A survey trolley's removable mast and camera frame, 26 kg with its scanner, needs a seat above the battery that puts it back in the same place every time; design for 3 g. From the seat's centre, x across and y lengthwise in mm, it stands on four pillars with M8 threads at (±170, ±135), and takes the mast's M8 screws at (±55, -140) and (±55, 132). The mast brings four 8 mm dowels at (±55, -112) and (±55, 104), lowered blind, and a floating electrical socket of 44 mm diameter hangs at (0, -75) on two M3 screws 54 apart; two push buttons need 29 mm holes at (±140, 145). The trolley's 3 mm cover lies on the seat, and the mast stands through it on 6 mm spacers. The screws are undone for every carry, and 20 seats are built a year.

Repeatable location comes first. One dowel enters an 8.05 mm reamed hole; the one diagonally opposite, 242 mm away, enters a slot that is 1 mm longer than it is wide, along the line between the two. Together they fix position and heading without fighting over hole spacing. The other two have 9 mm holes, and all four have 12 mm coned mouths, because the mast comes down blind.

The plate is 370 × 340 × 10 mm, laser-cut from 6061-T6, then drilled and reamed; the slot is milled. Large cut-outs leave end strips 62 mm wide between the pillars. The scanner hangs out in front, so I let one pair of mast screws bring the whole 3 g load, 383 N each. At 85 mm from the pillar that bends a strip with 33 N m: 32 MPa on 1033 mm³.

Threads cut in aluminium would wear out with every carry, so the M8 screws go into steel inserts in 12 mm threaded holes. The pillar screws are countersunk, which keeps the top flat under the cover.

The model, in OpenSCAD:

```openscad
// Saddle. Carries the mast's base plate over the battery; a hole and a slot locate its dowels.
// The base screws are undone for every carry, so they go into steel inserts, set flush with high-strength threadlocker.
// x and y run from the plate's centre, z from the floor: the plate lies at z 309 to 319.

$fn = 96;
eps = 0.01;

STRINGER_X = 170;
PILLAR_Y = 135;
SADDLE_T = 10;
SADDLE_HALF = [185, 170];
PILLARS = [for (x = [-STRINGER_X, STRINGER_X], y = [-PILLAR_Y, PILLAR_Y]) [x, y]];
TROUGH_Z = 322;
COVER_T = 3;
BUTTON_AT = [140, 145];
SADDLE_TOP = TROUGH_Z - COVER_T;
BASE_SCREWS = [for (x = [-55, 55], y = [-140, 132]) [x, y]];
BASE_DOWELS = [[-55, -112], [55, 104], [55, -112], [-55, 104]];
DOWEL_MOUTH = 12;
DOWEL_HOLE = 8.05;
DOWEL_SLOT = 1;  // the second one's hole in the saddle is drawn out toward the first
SADDLE_INSERT = [8, 12, 9];  // inner thread, outer thread, length
DOCK_AT = [0, -75];
DOCK_D = 44;
DOCK_PCD = 54;
CLEAR = [[3, 3.4], [4, 4.5], [5, 5.5], [6, 6.6], [8, 9], [10, 11]];

DOCK_SCREWS = [for (side = [-1, 1]) DOCK_AT + [side * DOCK_PCD / 2, 0]];
BUTTONS = [for (side = [-1, 1]) [side * BUTTON_AT[0], BUTTON_AT[1]]];

module rectangle(xs, ys, r) {
    offset(r) offset(delta = -r)
        translate([xs[0], ys[0]]) square([xs[1] - xs[0], ys[1] - ys[0]]);
}

module holes(points, d) {
    for (p = points) translate(p) circle(d = d);
}

// A 90 degree lead-in to a hole.
module coned(points, mouth, d) {
    depth = (mouth - d) / 2;
    for (p = points)
        translate([p[0], p[1], SADDLE_TOP - depth - eps])
            cylinder(h = depth + 2 * eps, r1 = d / 2 - eps, r2 = mouth / 2 + eps);
}

module dowel_slot() {
    way = BASE_DOWELS[1] - BASE_DOWELS[0];
    translate(BASE_DOWELS[1]) rotate(atan2(way[1], way[0]))
        hull()
            for (side = [-1, 1]) translate([side * DOWEL_SLOT / 2, 0]) circle(d = DOWEL_HOLE);
}

module plate() {
    difference() {
        rectangle([-SADDLE_HALF[0], SADDLE_HALF[0]], [-SADDLE_HALF[1], SADDLE_HALF[1]], 15);
        rectangle([-220, -85], [-108, 108], 20);
        rectangle([85, 220], [-108, 108], 20);
        rectangle([-40, 40], [-30, 100], 20);
        holes(PILLARS, lookup(8, CLEAR));
        holes(BASE_SCREWS, SADDLE_INSERT[1]);
        holes([BASE_DOWELS[0]], DOWEL_HOLE);
        dowel_slot();
        holes([BASE_DOWELS[2], BASE_DOWELS[3]], lookup(8, CLEAR));
        holes(BUTTONS, 29);
        holes([DOCK_AT], DOCK_D + 1);
        holes(DOCK_SCREWS, 3);
    }
}

difference() {
    translate([0, 0, SADDLE_TOP - SADDLE_T]) linear_extrude(SADDLE_T) plate();
    coned(PILLARS, 2.24 * 8, lookup(8, CLEAR));  // For ISO 10642 heads.
    coned([BASE_DOWELS[0], BASE_DOWELS[1]], DOWEL_MOUTH, DOWEL_HOLE);
    coned([BASE_DOWELS[2], BASE_DOWELS[3]], DOWEL_MOUTH, lookup(8, CLEAR));
}
```
